Inside a 230 V valve plug, each of three cores of 1.5 mm² must be joined to a flat coil blade, 6.3 mm wide and 0.76 to 0.8 mm thick, by a piece that grips the blade and takes the core under an M2.5 screw. Measured from the top of the plastic carrier, whose roof is 2 mm thick, the blade's tip comes up to 4.5 mm below; the piece goes in from above through a slot of 4.82 x 0.72 mm that lies across the blade, 2.1 mm to one side of its centre line, and must hold as the blade goes in and out. The screw stands 1.5 mm to the other side over a 2.7 mm hole, it and the slot lie 0.8 and 0.65 mm inward of the blade, the clamp plate has lips 6 mm apart, and with six per valve we need 300,000 a year.

One strip can be both spring and terminal, so I stamp the contact from 0.76 mm C260 brass in a progressive die and tin it. The brass needs a hard temper for the fork.

The fork straddles the blade with two prongs 0.8 mm wide, closed to 0.56 mm. A 0.8 mm blade spreads each by 0.12 mm. Over 6.7 mm of even width that gives about 3 × 110,000 × 0.032 × 0.12 / 6.7³ = 4.2 N a side, and 4.2 × 6.7 / (0.76 × 0.8² / 6) = 350 MPa at the root. The slit ends 1 mm beyond the blade's tip.

Above the roof the strip bends into a tab 5.2 mm wide, which fits between the clamp plate's lips. Flat strip would give the screw under two turns of thread. A collar drawn 0.8 mm down makes it 1.56 mm, about 3.5 turns, and rests on the roof.

A 0.3 mm barb catches under the roof when the blade pushes in, and the tab holds when it is withdrawn. The sloping flank below the barb leads it through the slot.

The model, in build123d:

```python
"""Contact. A fork that grips the blade, a barb that catches under the carrier's roof, and a tab with a tapped collar for the wire's screw.

z = 0 is the carrier's underside and z = 14.5 its top. The blade's centre is at x = 0, y = 9, and inward is toward -y."""

from build123d import *

SMALL_SCREW = 2.5
BLADE_PITCH = 18
CARRIER_H = 14.5
CARRIER_ROOF = 2
CONTACT_W = 5.2
CONTACT_Y = 8.2
BARB = 0.3
CONTACT_T, FORK_X, TAB_END, TERMINAL_X, TERMINAL_COLLAR = 0.76, -2.5, 4.4, 1.5, 0.8
FORK_Z, FORK_ROOT, FORK_SLIT, FORK_GRIP, PRONG_W = 2, 11, 1.2, 0.56, 0.8  # the prongs close on the blade
SHOULDER_Z, TAB_Z = CARRIER_H - CARRIER_ROOF - 0.15, CARRIER_H + TERMINAL_COLLAR + CONTACT_T


def fork_outline():
    """The contact's fork as (y, z) points, from one shoulder round the prongs to the other."""
    prong = [(FORK_SLIT / 2 + PRONG_W, FORK_ROOT - 1), (FORK_SLIT / 2 + PRONG_W, FORK_Z), (FORK_SLIT / 2 + 0.1, FORK_Z),
             (FORK_GRIP / 2, FORK_Z + 1), (FORK_GRIP / 2, FORK_Z + 1.6), (FORK_SLIT / 2, FORK_Z + 2.6), (FORK_SLIT / 2, FORK_ROOT)]
    return [(CONTACT_Y - CONTACT_W / 2, SHOULDER_Z), *[(BLADE_PITCH / 2 - dy, z) for dy, z in prong],
            *[(BLADE_PITCH / 2 + dy, z) for dy, z in prong[::-1]], (CONTACT_Y + CONTACT_W / 2, SHOULDER_Z)]


with BuildPart() as contact:
    with BuildSketch(Plane.XZ.offset(-CONTACT_Y)) as section:
        Polygon((FORK_X, SHOULDER_Z), (FORK_X + CONTACT_T, SHOULDER_Z), (FORK_X + CONTACT_T, TAB_Z - CONTACT_T),
                (TAB_END, TAB_Z - CONTACT_T), (TAB_END, TAB_Z), (FORK_X, TAB_Z), align=None)
        fillet(section.vertices().sort_by_distance((FORK_X + CONTACT_T, TAB_Z - CONTACT_T))[0], CONTACT_T)
        fillet(section.vertices().sort_by_distance((FORK_X, TAB_Z))[0], 2 * CONTACT_T)
    extrude(amount=CONTACT_W / 2, both=True)
    with BuildSketch(Plane.YZ.offset(FORK_X)):
        Polygon(*fork_outline(), align=None)
    extrude(amount=CONTACT_T, dir=(1, 0, 0))
    with Locations((FORK_X, CONTACT_Y - CONTACT_W / 2, SHOULDER_Z)):
        Box(CONTACT_T, BARB, CARRIER_H - SHOULDER_Z, align=Align.MIN, mode=Mode.SUBTRACT)
    with Locations((TERMINAL_X, CONTACT_Y, CARRIER_H)):
        Cylinder((SMALL_SCREW + CONTACT_T) / 2, TERMINAL_COLLAR, align=(Align.CENTER, Align.CENTER, Align.MIN))
        Hole(SMALL_SCREW / 2)

result = contact.part
```
